The emptying station's vacuum motor needs an elastic support at its upper end. It must keep vibration from the housing and seal the motor's air inlet to the dust box above.

Datum: the motor's flat top face, on its axis, z up.
- Motor: 130 mm in diameter for 42 mm below the datum; inlet 38 mm across; 1.25 kg; 30,000 rpm; up to 0.5 N m of reaction. Another mount carries its weight.
- Housing round it: square, 145 mm inside at its rim at z 6.1, narrowing downward by 1° a side.
- Above: a soft foam sheet, 8 mm thick, under a rigid floor at z 11.5. Its opening is 68 mm square with 30 mm corners.

The inlet works at up to 12 kPa of suction, in warm, dusty air. We build 3,000 stations a year.

One piece has to hold the motor sideways and seal its inlet, so I make it a ring of EPDM rubber, pressed in a mould.

Its skirt reaches 14 mm down the motor. The bore is 127.4 mm and stretches 2% over the 130 mm shell, so it grips without a clamp. The skirt is 144.2 mm outside when free and grows to about 146.5 mm when fitted. In a housing 145 mm across it is pinched by about 1 mm at the four flats, and the corners stay open.

A 3.3 mm web lies on the motor's top from radius 36 outward and stays just under the free foam at z 3.5. From it a lip rises to z 6.3, with a flat crown between radii 37 and 42. The crown lies outside the foam's opening and squeezes the sheet from 8 to 5.2 mm, which closes the path from the inlet to the housing.

The part in FreeCAD (millimetres):

```python
"""Upper mount. A rubber ring over the fan's shell, which seals its eye to the bag box."""

import FreeCAD as App
import Part
from FreeCAD import Vector

WALL = 2.5
SHEET = 1
SHELF_Z = 270
BOX_FLOOR = 406
POT = 150
POT_Z = (SHELF_Z + SHEET, BOX_FLOOR - 5.4)


def spin(*points):
    """A profile of radii and heights, revolved about z."""
    profile = Part.makePolygon([Vector(0, r, z) for r, z in points + points[:1]])
    return Part.Face(profile).revolve(Vector(0, 0, 0), Vector(0, 0, 1), 360)


VACUUM_Z, VACUUM_H, VACUUM_D = POT_Z[0] + WALL + 5, 116, 130

r, top = VACUUM_D / 2 - 1.3, BOX_FLOOR - VACUUM_Z - VACUUM_H - 5.2
result = spin((r, -14), (POT / 2 - WALL - 0.4, -14), (POT / 2 - WALL - 0.4, top - 3), (45, top - 3), (42, top), (37, top), (36, 0), (r, 0))

Part.show(result)
```
